Where four robot leads of 6 and 7 mm enter a steel tube, its rim would cut them as they twist by ±200°. A guard on the tube's end is wanted, 400 a year. The tube is 29.9 mm outside and 25 mm inside, and its end tapers by 1.5 mm over 5 mm. A groove 0.4 mm deep runs round it from 8.2 to 11 mm from the end, with a ramp out to 12.5 mm. A shaft seal begins 18 mm from the end and must stay free. Plugs are threaded through the tube, so its bore should stay as open as possible. The guard may reach 75 °C, must not work loose, and comes off when the seal is changed.

A sleeve inside the tube would narrow the way for the plugs, so the bush is a cap that goes over the outside. Its mouth is 24 mm wide, only 1 mm less than the tube, and has a 4 mm radius for the leads to bend over.

Acetal is slippery and springy, and turns cleanly from tube. A plain press fit would loosen, because acetal grows about eight times as much as steel when warm. Instead a bead inside the cap snaps into the tube's groove.

The bead overlaps the tube by 0.35 mm a side. From 20 to 75 °C the acetal gains about 15 × 0.0001 × 55 = 0.08 mm, so 0.27 mm still holds. Eight slits part the skirt into tongues 3 mm thick, which bend outward as its flared end leads them over the tube. From the slits' ends to the bead is 8.7 mm, so the tongues' roots strain by 1.5 × 3 × 0.35 / 8.7² = 2.1%, and by nearly 3% at their edges because they are curved. Acetal springs back from that each time.

Coming off is another matter. The groove's wall is square, and behind it a bead with a square back would stay hooked by all 0.35 mm a side: the bush would have to be split, and renewed with each seal. The bead's back therefore slopes at 30°. Each tongue is 11 mm wide and presses with about 11 × 3² × 2500 × 0.021 / (6 × 8.7) = 100 N, all eight with 800 N. With a friction of 0.2, the slope makes of that a pull of about 0.88 × 800 = 700 N; a closed skirt would take several times as much. At 75 °C acetal is about half as stiff, and 700 × 0.5 × 0.27 / 0.35 = 270 N still holds, far more than the leads drag.

Once the leads are drawn out, two screwdrivers 10 mm wide are twisted between the skirt and the old seal, with their tips kept off the tube so that they do not scratch the steel. The bush comes off whole and goes back on after the new seal.

The skirt is 13 mm long and stops 5 mm short of the seal. Outside the bush measures 36 mm, which leaves a 3 mm wall.

The part in CadQuery (millimetres):

```python
"""J4 tube bush."""

import cadquery as cq

LEAD_IN = 0.5  # chamfer on bores and spigots

J4_TUBE_SEAL = (30, 47, 7)
SEAL_LEAD = (1.5, 5)
BUSH_LIP = 5
J4_BUSH_L = SEAL_LEAD[1] + 8
BEAD_Z = (8.5, 11)
BEAD_H = 0.4
BEAD_BACK = 0.7  # length of the slope, 30 degrees, over which the bush is prised off
TONGUES, SLIT_W, SLIT_L = 8, 2, 12.5  # slits part the skirt into tongues, which spring over the tube both ways
J4_BUSH_BORE = J4_TUBE_SEAL[0]
BEAD = [
    (J4_BUSH_BORE / 2, -BEAD_Z[0]),
    (J4_BUSH_BORE / 2 - BEAD_H, -BEAD_Z[0] - BEAD_BACK),
    (J4_BUSH_BORE / 2 - BEAD_H, -BEAD_Z[1]),
    (J4_BUSH_BORE / 2 + BEAD_H, -J4_BUSH_L),
]

# a cap, which leaves the bore free for the plugs
bush = (
    cq.Workplane("XZ")
    .moveTo(18 - LEAD_IN, -J4_BUSH_L)
    .lineTo(18, -J4_BUSH_L + LEAD_IN)
    .lineTo(18, BUSH_LIP - LEAD_IN)
    .lineTo(18 - LEAD_IN, BUSH_LIP)
    .lineTo(12 + 4, BUSH_LIP)
    .tangentArcPoint((12, BUSH_LIP - 4), relative=False)
    .lineTo(12, LEAD_IN)
    .lineTo(12 + LEAD_IN, 0)
    .lineTo(J4_BUSH_BORE / 2, 0)
    .polyline(BEAD, includeCurrent=True)
    .close()
    .revolve(360, (0, 0, 0), (0, 1, 0))
)

slits = (
    cq.Workplane("XY")
    .workplane(offset=-J4_BUSH_L)
    .polarArray(J4_BUSH_BORE / 2, 0, 360, TONGUES)
    .rect(10, SLIT_W)
    .extrude(SLIT_L)
)

result = bush.cut(slits)
```
